Cables rise through the hollow shaft of a robot's base reducer. The shaft spins at up to 4,000 rpm; the cables must never touch it.

Heights are from the reducer's upper face, downward:
- The turning link above has a recess 28 mm across and 2 mm deep over the reducer. A 23 mm hole in its floor lets the cables through. The part is held in the recess and turns with the link.
- From 0 to 1 mm the reducer's cover has a 22 mm bore.
- The fast shaft has a 21 mm bore, from 1.1 to 59.5 mm.
- Its pulley ends at 60.5 mm. Below that the space is open.

The cables twist 170° each way and slide on the part, two shifts a day. They need 16 mm clear. A plastic end bush, made to suit, goes on the lower end after the reducer is fitted and must hold without screws.

Yearly need: 1,200.

The tube has to be thin, stiff and smooth inside. I turn it from C45 bar: 20.4 mm outside leaves 0.3 mm all round to the fast shaft, and a 1 mm wall gives an 18.4 mm bore. A plastic tube would need a thicker wall to stay straight in that gap.

The top is a flange just under 28 mm across and 1.8 mm thick. It is bonded to the floor of the recess and ends 0.2 mm above the reducer's face, so the reducer cannot press on it. The bore has a 1.5 mm chamfer at this end, where the cables bend away.

The tube is 66.5 mm long and ends 4 mm beyond the pulley. Near that end is a groove 2 mm wide and 0.35 mm deep for the bush to snap into; 0.65 mm of wall remains under it. All but the flange is coated with PTFE, because the cables rub here with every turn.

The part in CadQuery (millimetres):

```python
"""J1 cable tube. Its z points down, and the reducer's upper face is at z = -36."""

import cadquery as cq

BOND = 0.03
HOLLOW_20 = dict(length=36, bore=21, belt=19.5)
TUBE_FLANGE = 28
TUBE_GAP = 0.3
TUBE_WALL = 1
TUBE_SEAT, TUBE_FLANGE_THICK = 2, 1.8      # depth of the link's recess; thickness of the flange in it
SNAP = 0.35
SNAP_LAND = 1.4
SNAP_WIDTH = 2


def tube(length, bore, belt):
    """It shields the harness from the fast hollow shaft; its flange is bonded onto the floor of its seat in the link with retaining compound."""
    d, low, high = bore - 2 * TUBE_GAP, -length - TUBE_SEAT, belt + 9
    neck, land = low + TUBE_FLANGE_THICK, high - SNAP_LAND
    flange, outer, inner = (TUBE_FLANGE - BOND) / 2, d / 2, d / 2 - TUBE_WALL
    return (
        cq.Workplane("XZ")
        .polyline([
            (flange - 0.3, low), (flange, low + 0.3), (flange, neck),
            (outer, neck), (outer, land - SNAP_WIDTH),
            (outer - SNAP, land - SNAP_WIDTH), (outer - SNAP, land),
            (outer, land), (outer, high - 0.3), (outer - 0.3, high),
            (inner, high), (inner, low + 1.5), (inner + 1.5, low),
        ])
        .close()
        .revolve(360, (0, 0, 0), (0, 1, 0))
    )


result = tube(**HOLLOW_20)
```
